Four cameras look out through the shell of a small drone, and each lens needs a cover for transport. Datum: the lens's front face, on its axis.

- Lens: a smooth barrel, 10 mm across, free for 10 mm behind its front face. The glass is set back 0.6 mm from that face, in a 7 mm opening.
- Shell: the lens stands in a 13.6 mm round hole. Its front is flush with the shell's outer surface.
- The cover must stay on when the drone is carried and shaken, and come off with two fingers, without a tool.
- It must go on without pushing trapped air against the lens.
- A cover left on by mistake must be easy to see.
- Outdoor use, often with cold hands. No load beyond handling.
- 80 a year.

Red acetal is easy to see and does not scratch the barrel. The cap is turned from bar, with one vent drilled afterwards.

At 13 mm outside, it enters the shell's hole with 0.3 mm all round. A 10.1 mm bore slides 4.1 mm over the lens. The grip comes from a 10 × 1 mm O-ring in an inner groove 11.75 mm across. The groove leaves 0.875 mm for the 1 mm cord, a squeeze of 12.5%. I expect a pull of about 8 N, to be tested.

The front stands 1.9 mm proud of the shell. In that height there is a groove 0.8 mm wide and 0.7 mm deep for two fingernails, 0.3 mm clear of the shell. A 0.4 mm dish in the front leaves a floor of 1.5 mm.

A 1 mm side hole just behind the floor lets the air out as the O-ring slides on.

CAD program (CadQuery, mm):

```python
"""Lens cap. The origin is the middle of the cap's front, 1.9 mm in front of the lens's front face; z points away from the lens."""

import cadquery as cq

CAP_PLAY, CAP_EDGE = 0.1, 0.4  # play on the lens's diameter, and chamfer
CAP_D = 13
CAP_L = 6
CAP_DISH_D, CAP_DISH, CAP_FLOOR = 10, 0.4, 1.9
GLAND_D = 11.75
GLAND_W = 1.3
GLAND_Z = -4.4
VENT_D = 1
VENT_Z = -2.4
NAIL_Z, NAIL_W, NAIL_DEPTH = -0.8, 0.8, 0.7  # a groove for two fingernails behind the cap's rim
LENS_D = 10

nail_groove = (
    cq.Workplane("XY", origin=(0, 0, NAIL_Z))
    .circle(CAP_D)
    .circle(CAP_D / 2 - NAIL_DEPTH)
    .extrude(-NAIL_W)
)
bore = cq.Workplane("XY", origin=(0, 0, -CAP_FLOOR)).circle((LENS_D + CAP_PLAY) / 2).extrude(-CAP_L)
gland = cq.Workplane("XY", origin=(0, 0, GLAND_Z)).cylinder(GLAND_W, GLAND_D / 2)
vent = cq.Workplane("XZ", origin=(0, 0, VENT_Z)).circle(VENT_D / 2).extrude(-CAP_D)  # lets the air out as the cap goes on

result = (
    cq.Workplane("XY")
    .circle(CAP_D / 2)
    .extrude(-CAP_L)
    .faces(">Z")
    .edges()
    .chamfer(CAP_EDGE)
    .faces(">Z")
    .workplane()
    .hole(CAP_DISH_D, CAP_DISH)
    .cut(nail_groove)
    .cut(bore)
    .faces("<Z")
    .edges(cq.selectors.RadiusNthSelector(0))
    .chamfer(CAP_EDGE)
    .cut(gland)
    .cut(vent)
)
```
